An air cylinder that closes a robot gripper's jaw swings between two upright brackets, and those brackets need a base. The gripper's frame is a pair of 80 mm slotted profiles, 280 mm between centres; the base hangs under them on M8 slot nuts in the inner slots, 240 mm apart. The brackets stand on it, level with the profiles' undersides, with 78 mm between them; each is 70 mm wide and 15.9 mm thick and takes two M8 screws from below, 44 mm apart. The cylinder pushes and pulls along the profiles with up to 1.9 kN. As it swings, its tail hangs at up to 8°, and its body dips below the profiles' undersides: by 4.4 mm at 38 mm behind its pivot, and by more further back. The gripper rides at the end of a long arm, so weight matters. 240 a year.

I want a light strip that bridges both profiles, so I saw it from 6061-T6 flat bar, 76.2 by 12.7 mm, and cut it 360 mm long, flush with the profiles' outer sides. The bar's width carries the 70 mm brackets without any milling of the long edges.

The cylinder would rub on a flat top. A relief 76 mm wide and 7 mm deep runs across the middle and leaves it 2.6 mm of air at the lowest point of its swing. It stops 1 mm short of each bracket, so both stand on the full thickness.

That leaves 5.7 mm under the cylinder. The push acts along the strip's width, where it is deep: 0.95 kN × 73 mm = 69 N m, over 5.5 cm³, is about 13 MPa. At 8° of tilt, 0.26 kN of the push also bends the thin part on the flat: 0.13 kN × 73 mm = 9.5 N m, over 0.41 cm³, adds 23 MPa. Together that is 36 MPa, and 6061-T6 yields at about 240 MPa. Eight 9 mm holes take the screws, four for the brackets and four for the slot nuts, the latter in pairs 40 mm apart so that the strip can't turn. The outer edges are broken by 0.5 mm.

The model, in FreeCAD:

```python
"""Cross plate. x runs along the profiles, and z up from the strip's underside; its top, at 12.7, lies against the profiles' undersides."""

import FreeCAD as App
import Part
from FreeCAD import Vector

PLATE_13 = 12.7
PLATE_16 = 15.88
EDGE_BREAK = 0.5  # on the open cut edges of pieces that are too large to tumble
CLEAR = {3: 3.4, 4: 4.5, 5: 5.5, 6: 6.6, 8: 9, 10: 11, 12: 13.5, 16: 17.5, 20: 22}
PROFILE = 80
PROFILE_Y = 140
SLOT_PITCH = 40
SLOT_Y = PROFILE_Y - SLOT_PITCH / 2
FRAME_SIDE = PROFILE_Y + PROFILE / 2
CROSS_PLATE, CROSS_SCREWS = (76.2, 2 * FRAME_SIDE), 40
CROSS_RELIEF = (76, 7)  # under the cylinder
TRUNNION_Y = 39
TRUNNION_SCREWS = 44


def corners(x, y):
    return [(i * x / 2, j * y / 2) for i in (-1, 1) for j in (-1, 1)]


def bore(shape, d, z0, z1, at=((0, 0),)):
    return shape.cut([Part.makeCylinder(d / 2, z1 - z0, Vector(x, y, z0)) for x, y in at])


def break_edges(shape, *heights):
    """Chamfers the edges that the piece has so far at these heights."""
    edges = [e for e in shape.Edges if any(abs(e.CenterOfMass.z - z) < 0.01 for z in heights)]
    return shape.makeChamfer(EDGE_BREAK, edges)


def slab(x0, x1, y0, y1, z0, z1):
    return Part.makeBox(x1 - x0, y1 - y0, z1 - z0, Vector(x0, y0, z0))


CROSS_HOLES = corners(CROSS_SCREWS, 2 * SLOT_Y)
TRUNNION_SCREWS_AT = corners(TRUNNION_SCREWS, 2 * TRUNNION_Y + PLATE_16)

part = slab(-CROSS_PLATE[0] / 2, CROSS_PLATE[0] / 2, -CROSS_PLATE[1] / 2, CROSS_PLATE[1] / 2, 0, PLATE_13)
part = break_edges(part, 0, PLATE_13)
part = part.cut(slab(-CROSS_PLATE[0], CROSS_PLATE[0], -CROSS_RELIEF[0] / 2, CROSS_RELIEF[0] / 2, PLATE_13 - CROSS_RELIEF[1], PLATE_13))
part = bore(part, CLEAR[8], 0, PLATE_13, TRUNNION_SCREWS_AT + CROSS_HOLES)

result = part.removeSplitter()
Part.show(result)
```
